A palletizing robot keeps its load level through a rod that starts from a fixed point on the turret, and this part is that point. Take the shoulder's axis and the robot's mid-plane as datum. The turret offers a flat pad 262 mm to the side, from 228 to 448 mm behind the axis and 70 to 138 mm above it. The rod's pivot must lie 422 mm behind and 296 mm up. There a 50 mm pin runs in two tapered-roller bearings of 80 mm outside diameter and 20 mm width, and the rod's eye begins 294 mm to the side. The rod pulls with up to 12 kN and swings through 130°. A cap with a 10 mm spigot closes the pivot's inner end, on six M6 screws in a circle of 106 mm. Dust is everywhere, and the pivot is greased. We build 60 a year.

Any give here tilts the load, so the part is a short, wide bracket in sand-cast ductile iron. It is cast flat, with its boss solid, and the bore is cut from the full iron.

The foot takes four M16 screws in a row and two 12 mm dowels, which fix the pivot's place when the bracket is refitted. With the rod level it pulls about 5.4 kN, 191 mm above that row, which puts 1.0 kN·m on the foot.

The plate is 26 mm thick. A triangular window and a shallow pocket in the back take out iron between the two legs that run up to the boss.

The boss is 59 mm long and holds both bearings from one side, with room for their cages and a 72 mm seal bore toward the rod. It ends 2.5 mm short of the rod's eye. A sharp edge on the seal bore at that end could cut the seal's rim as it is pressed in, so the bore has a lead-in there, 1 mm deep at 20°, which opens it to 72.7 mm. The seal sits 1 mm below the boss's end and keeps its full seat. The lead-in is cut together with that end's face. Bearing seat and foot face the same way, so one set-up cuts both and keeps the pivot square to the turret.

CAD program (build123d, mm):

```python
"""Anchor."""

import math
from typing import NamedTuple
from build123d import *

LEVEL_REAR = (422, 296)      # the rod's pivot, behind and above the shoulder's axis
DRAFT, POCKET_DRAFT = 1.2, 6
LEAD_IN = 1
TOOLING_D = 5                # clamping holes in the castings
PIVOT_BORE = 80
PIVOT_CUP = 15.5
CAP_SPIGOT = 10
CAP_CIRCLE = 53
CAP_SCREWS = 6
BOSS_R = 63
SEAL_BORE = 72
SEAL_LEAD = 20               # degrees, at the end where the seal is pressed in
CAGE_D = 77
CAGE_L = 6
BOSS_L = 59
BOSS_GAP = 2.5
REAR_EYE_Y = 294
REAR_CAP_Y = REAR_EYE_Y - BOSS_GAP - BOSS_L
CHEEK_WEB = 262
ANCHOR_T, ANCHOR_ROW, ANCHOR_SCREWS, ANCHOR_DOWELS = 28, 105, (255, 320, 385, 425), (287, 352)
SCREWS = {3: (0.5, 2.5, 3.4, 5.5, 2.5), 4: (0.7, 3.3, 4.5, 7, 3), 6: (1, 5, 6.6, 10, 5), 8: (1.25, 6.8, 9, 13, 6),
          10: (1.5, 8.5, 11, 16, 8), 12: (1.75, 10.2, 13.5, 18, 10), 16: (2, 14, 17.5, 24, 14)}
DRILL_POINT = 118
Y = Vector(0, 1, 0)
Z = Vector(0, 0, 1)


def polar(r, angle):
    return r * math.cos(math.radians(angle)), r * math.sin(math.radians(angle))


def circle_of(r, count, start=0):
    return [polar(r, start + 360 * k / count) for k in range(count)]


def on_side(points, y, centre=(0, 0)):
    return [Vector(centre[0] + u, y, centre[1] + v) for u, v in points]


def side_plane(y):
    return Plane.XZ.offset(-y)


def around(u, v, r):
    """A node of an outline that passes round a boss; a plain (u, v, r) is a corner rounded by r."""
    return u, v, r, True


def tangent(a, b):
    """The line that leaves circle a and meets circle b, each (centre, signed radius): its two ends."""
    run = b[0] - a[0]
    out = run.normalized().rotate(Axis.Z, -math.degrees(math.acos((a[1] - b[1]) / run.length)))
    return a[0] + out * a[1], b[0] + out * b[1]


def outline(nodes, inset=0, spare=0):
    """A face of lines and arcs through nodes that run anticlockwise, drawn in by inset; its corners bear spare more."""
    spots = [(Vector(n[0], n[1]), n[2] if len(n) > 3 else 0) for n in nodes]
    ways = [(b - a).normalized() for a, b in map(tangent, spots, spots[1:] + spots[:1])]
    wheels = []
    for k, (node, (at, r)) in enumerate(zip(nodes, spots)):
        if not r:
            r = math.copysign(node[2], ways[k - 1].cross(ways[k]).Z)
            at = at + Z.cross(ways[k - 1] + ways[k]) * (r / (1 + ways[k - 1].dot(ways[k])))
        left = r - inset
        small = 2 + spare if r > 0 else -2
        if left / small < 1:
            at, left = at + Z.cross(ways[k - 1] + ways[k]) * ((small - left) / (1 + ways[k - 1].dot(ways[k]))), small
        wheels.append((at, left))
    lines, edges = list(map(tangent, wheels, wheels[1:] + wheels[:1])), []
    for k, (start, end) in enumerate(lines):
        edges += [Edge.make_tangent_arc(lines[k - 1][1], ways[k - 1], start), Edge.make_line(start, end)]
    return Face(Wire(edges))


def lean(height, angle=DRAFT):
    return abs(height) * math.tan(math.radians(angle))


def creases(solid, least=25):
    """The edges at which the surface breaks."""
    faces = {}
    for face in solid.faces():
        for edge in face.edges():
            faces.setdefault(edge, []).append(face)
    return [e for e, f in faces.items() if len(f) == 2 and f[0].normal_at(e @ 0.5).get_angle(f[1].normal_at(e @ 0.5)) > least]


def tapered(face, plane, wide, narrow, angle):
    """A face on plane(wide), drawn out to plane(narrow) with draft."""
    run = plane(narrow).origin - plane(wide).origin
    solid = Solid.extrude(plane(wide) * face, run)
    walls = [f for f in solid.faces() if abs(f.normal_at().dot(run.normalized())) < 0.5]
    return solid.draft(walls, Plane(plane(wide).origin, z_dir=run), angle)


def slab(nodes, start, end, parting, edge=0, inset=0, plane=side_plane):
    """An outline given thickness from start to end, drafted both ways from the parting, with rounded edges."""
    wide = min(max(parting, start), end)
    face = outline(nodes, inset + lean(wide - parting), edge + lean(max(wide - start, end - wide)))
    halves = [tapered(face, plane, wide, h, DRAFT) for h in (start, end) if h != wide]
    solid = (halves[0] + halves[1:]).solid() if halves[1:] else halves[0]
    return solid.fillet(edge, creases(solid)) if edge else solid


def recess(nodes, floor, mouth, inset=0, edge=4):
    """A cast pocket that opens from floor to mouth, with a rounded foot."""
    solid = tapered(outline(nodes, inset, edge + lean(floor - mouth, POCKET_DRAFT)), side_plane, mouth, floor, POCKET_DRAFT)
    return solid.fillet(edge, [e for e in solid.edges() if abs(e.center().Y - floor) < 0.01])


def window(nodes, half, parting):
    """A cast opening, drafted both ways from the parting."""
    face = outline(nodes, -lean(half, POCKET_DRAFT / 2))
    return tapered(face, side_plane, parting - half, parting, POCKET_DRAFT / 2) + tapered(face, side_plane, parting + half, parting, POCKET_DRAFT / 2)


def spun(section, at=Vector(), way=Z):
    """A half section of (radius, height) turned about way."""
    face = Face(Wire.make_polygon([(r, 0, h) for r, h in section]))
    return Plane(at, z_dir=way) * Solid.revolve(face, 360, Axis.Z)


def boss(centre, r, start, end, parting):
    """A drafted round boss along y; r is its radius at the parting."""
    levels = [start, parting, end] if start < parting < end else [start, end]
    return spun([(0, start), *((r - lean(h - parting), h) for h in levels), (0, end)], Vector(centre[0], 0, centre[1]), Y)


def oblong(x, y, r):
    return [(x[0], y[0], r), (x[1], y[0], r), (x[1], y[1], r), (x[0], y[1], r)]


class Holes(NamedTuple):
    """Like holes: their mouths, the way into the metal, and (diameter, depth) from the mouth down."""
    kind: str
    at: list
    way: Vector
    steps: tuple
    blind: bool = False
    fine: float = 0

    @property
    def pitch(self):
        return self.fine or SCREWS[self.steps[0][0]][0]

    def solids(self):
        section, top = [(0, 0)], 0
        for d, depth in self.steps:
            section += [(d / 2, top, LEAD_IN) if self.kind == "bored" and not top else (d / 2, top), (d / 2, depth)]
            top = depth
        if self.kind == "bored":
            section[1:2] = [(section[1][0] + LEAD_IN, 0), (section[1][0], LEAD_IN)]
        tool = spun([*section, (0, top + self.blind * d / 2 / math.tan(math.radians(DRILL_POINT / 2)))])
        return [Plane(at, z_dir=self.way) * tool for at in self.at]


def bored(at, way, *steps):
    return Holes("bored", at, way, steps)


def drilled(at, way, d, depth):
    return Holes("drilled", at, way, ((d, depth),))


def clearance(at, way, m, depth, sunk=0):
    head = ((SCREWS[m][3] + (1 if m < 8 else 2), sunk),) if sunk else ()
    return Holes("drilled", at, way, (*head, (SCREWS[m][2], depth)))


def tapped(at, way, m, depth, through=False):
    pitch, core = SCREWS[m][:2]
    return Holes("tapped", at, way, ((m, depth),) if through else ((m, depth), (core, depth + math.ceil(3 * pitch))), not through)


def reamed(at, way, d, depth, through=False):
    return Holes("reamed", at, way, ((d, depth),), not through)


def tooling(at, way, depth):
    """Holes by which a casting is screwed to the machine's table."""
    return drilled(at, way, TOOLING_D, depth)


def machine(*features):
    """Cuts holes into the part that is being built."""
    add([s for f in features for s in f.solids()], mode=Mode.SUBTRACT)


CAP_POINTS = circle_of(CAP_CIRCLE, CAP_SCREWS, 90)
CAP_TAP = 14


def cap_taps(centre, y, way, points=CAP_POINTS):
    return tapped(on_side(points, y, centre), way, 6, CAP_TAP)


def boss_seat(centre, y, way):
    """The seat of two bearings and their seal in a levelling boss, with its cap's screws."""
    return [bored(on_side([centre], y), way, (PIVOT_BORE, CAP_SPIGOT + 2 * PIVOT_CUP), (CAGE_D, CAP_SPIGOT + 2 * PIVOT_CUP + CAGE_L), (SEAL_BORE, BOSS_L)), cap_taps(centre, y, way)]


ANCHOR_OUTLINE = [around(*LEVEL_REAR, BOSS_R - 6), (178, 172, 8), (222, 72, 12), (446, 72, 12), (446, 150, 80)]
ANCHOR_WINDOW = [(262, 166, 8), (386, 166, 8), (332, 234, 10)]
ANCHOR_PANEL = [(205, 150, 8), (404, 150, 8), (410, 186, 30), (343, 274, 8), (215, 188, 8)]
ANCHOR_PARTING = CHEEK_WEB + ANCHOR_T / 2
ANCHOR_SEAT = boss_seat(LEVEL_REAR, REAR_CAP_Y, Y)
ANCHOR_FOOT = oblong((224, 444), (74, 140), 11)
ANCHOR_HOLES = [clearance(on_side([(u, ANCHOR_ROW) for u in ANCHOR_SCREWS], CHEEK_WEB), Y, 16, ANCHOR_T),
                reamed(on_side([(u, ANCHOR_ROW) for u in ANCHOR_DOWELS], CHEEK_WEB), Y, 12, ANCHOR_T, True)]
ANCHOR_TOOLING = tooling(on_side([(210, 134), (430, 160), (420, 210)], CHEEK_WEB), Y, ANCHOR_T)


def anchor_casting(stock=0):
    with BuildPart() as anchor:
        add(slab(ANCHOR_OUTLINE, CHEEK_WEB + 2, CHEEK_WEB + ANCHOR_T, ANCHOR_PARTING, edge=3))
        add(recess(ANCHOR_PANEL, CHEEK_WEB + 10, CHEEK_WEB + 1), mode=Mode.SUBTRACT)
        add(window(ANCHOR_WINDOW, ANCHOR_T / 2 + 1, ANCHOR_PARTING), mode=Mode.SUBTRACT)
        add(slab(ANCHOR_FOOT, CHEEK_WEB - stock, ANCHOR_PARTING, ANCHOR_PARTING, inset=3))
        add(boss(LEVEL_REAR, BOSS_R, REAR_CAP_Y - stock, REAR_CAP_Y + BOSS_L + stock, ANCHOR_PARTING))
    return anchor.part


def seal_lead():
    """The cone that leads the seal in at the rod's end; it is drawn on past the bore's wall and the boss's end."""
    r = SEAL_BORE / 2
    return spun([(0, -2 * LEAD_IN), (r - lean(LEAD_IN, SEAL_LEAD), -2 * LEAD_IN), (r + lean(2 * LEAD_IN, SEAL_LEAD), LEAD_IN), (0, LEAD_IN)],
                on_side([LEVEL_REAR], REAR_CAP_Y + BOSS_L)[0], Y)


with BuildPart() as anchor:
    add(anchor_casting())
    machine(*ANCHOR_SEAT, *ANCHOR_HOLES, ANCHOR_TOOLING)
    add(seal_lead(), mode=Mode.SUBTRACT)

result = anchor.part
```
